Design the turning floor of a pedestal boom; we need 40 a year. Datum: slew axis, x forward.

Below it is a slewing ring, 1,022 mm outside, centring bore 901, 90 mm thick at the bolts. Thirty M20 × 130 bolts with 8 mm washers come up through it on a 978 circle. The ring's internal gear has a pitch radius of 370 and must be greased and inspected from above.

On top, at x = −300, stands the slew drive: pilot 210, flange 300 × 26, twelve M16 × 55 screws on a 264 circle. Its pinion must run square to the gear. A rotary union on the axis has to lift out upward; its flange is 180 square with 16 mm corner radii. Its torque arm takes M12 bolts at x = 160 and 220. An inspection cover has four M8 screws on a 116 circle.

Two upright cheeks are welded on, 213 to 245 mm either side. The overturning moment reaches 220 kN m. Grit and damp.

The deck has to be a stiff disc and the reference for the gear mesh. I use 38 mm S355 plate, plasma cut to the ring's 1,022 mm. After welding, the ring's seat and spigot and the drive's seat and pilot are milled in one set-up, so welding can't tilt the pinion.

Facing 4 mm off the rim leaves a 900.8 mm spigot for the 901 bore and 34 mm of thickness. The M20 bolts then have 130 − 8 − 90 = 32 mm of thread. The worst one sees 4 × 220 / (30 × 0.978) = 30 kN.

The drive sits in a 304 mm spot face, 4 mm deep. The middle hole is 250 mm, because the union's flange measures 241 mm across its rounded corners. That leaves 70 mm of plate to the drive's pilot bore. A 90 mm port and an M10 nipple hole lie over the gear's pitch circle.

CAD program (CadQuery, mm):

```python
"""Deck. The ring's seat and spigot and the drive's seat and pilot are cut in one set-up, which sets the pinion square and at its centre distance."""

import math
import cadquery as cq

P38 = 38.1
FACED = 4                                          # cut off a bolting face, after welding and stress relief
RING_D = 1022
OUTER_PCD = 978
RING_BOLTS = 30
OUTER_SEAT_D = 901
SPIGOT_PLAY = 0.2
MODULE = 10
RING_TEETH = 74
PINION_TEETH = 14
GEAR_NIPPLE_AT, GEAR_PORT_AT, GEAR_PORT_D = 125, 90, 90                        # over the ring's teeth, to grease them and to see them
COVER_PCD = 116
COVER_TAP_DEPTH = 18
DRIVE_X = -MODULE * (RING_TEETH - PINION_TEETH) / 2
DRIVE_PILOT = 210
DRIVE_PCD = 264
DRIVE_BOLTS = 12
DRIVE_SEAT_D = 304
UNION_HOLE = 250                                   # in the deck: the union's screws are drawn through it, and the union lifts out
TORQUE_ARM_BOLTS = (160, 220)
PITCH = {3: 0.5, 4: 0.7, 6: 1, 8: 1.25, 10: 1.5, 12: 1.75, 16: 2, 20: 2.5, 30: 3.5}


def polar(r, angle):
    return r * math.cos(math.radians(angle)), r * math.sin(math.radians(angle))


def circle_of(diameter, count, first=0):
    return [polar(diameter / 2, first + 360 * k / count) for k in range(count)]


def tap(d, depth):
    """A solid that makes a tapped blind hole below the origin, with the drill's run-on and point."""
    pitch = PITCH[d]
    core, drilled = (d - pitch) / 2, depth + 3 * pitch
    return (
        cq.Workplane("XZ")
        .polyline([(0, 1), (d / 2, 1), (d / 2, -depth), (core, -depth), (core, -drilled), (0, -drilled - 0.6 * core)])
        .close()
        .revolve(360, (0, 0, 0), (0, 1, 0))
    )


OUTER_BOLTS = circle_of(OUTER_PCD, RING_BOLTS)
DRIVE_HOLES = circle_of(DRIVE_PCD, DRIVE_BOLTS, 180 / DRIVE_BOLTS)
TORQUE_ARM_HOLES = [(x, 0) for x in TORQUE_ARM_BOLTS]
GEAR_NIPPLE, GEAR_PORT = (polar(MODULE * RING_TEETH / 2, angle) for angle in (GEAR_NIPPLE_AT, GEAR_PORT_AT))
COVER_HOLES = circle_of(COVER_PCD, 4, 45)
DECK_TAPS = {20: OUTER_BOLTS, 16: [(DRIVE_X + x, y) for x, y in DRIVE_HOLES], 12: TORQUE_ARM_HOLES, 10: [GEAR_NIPPLE]}

deck = cq.Workplane("XY").circle(RING_D / 2).circle(UNION_HOLE / 2).extrude(P38)

through = {DRIVE_PILOT: [(DRIVE_X, 0)], GEAR_PORT_D: [GEAR_PORT], **DECK_TAPS}
for d, points in through.items():
    deck = deck.cut(cq.Workplane("XY").pushPoints(points).circle(d / 2).extrude(P38))

deck = deck.cut(cq.Workplane("XY").circle(RING_D / 2).circle((OUTER_SEAT_D - SPIGOT_PLAY) / 2).extrude(FACED))
deck = deck.cut(cq.Workplane("XY", origin=(DRIVE_X, 0, P38)).circle(DRIVE_SEAT_D / 2).extrude(-FACED))

cover_tap = tap(8, COVER_TAP_DEPTH)
for x, y in COVER_HOLES:
    deck = deck.cut(cover_tap.translate((GEAR_PORT[0] + x, GEAR_PORT[1] + y, P38)))

result = deck
```
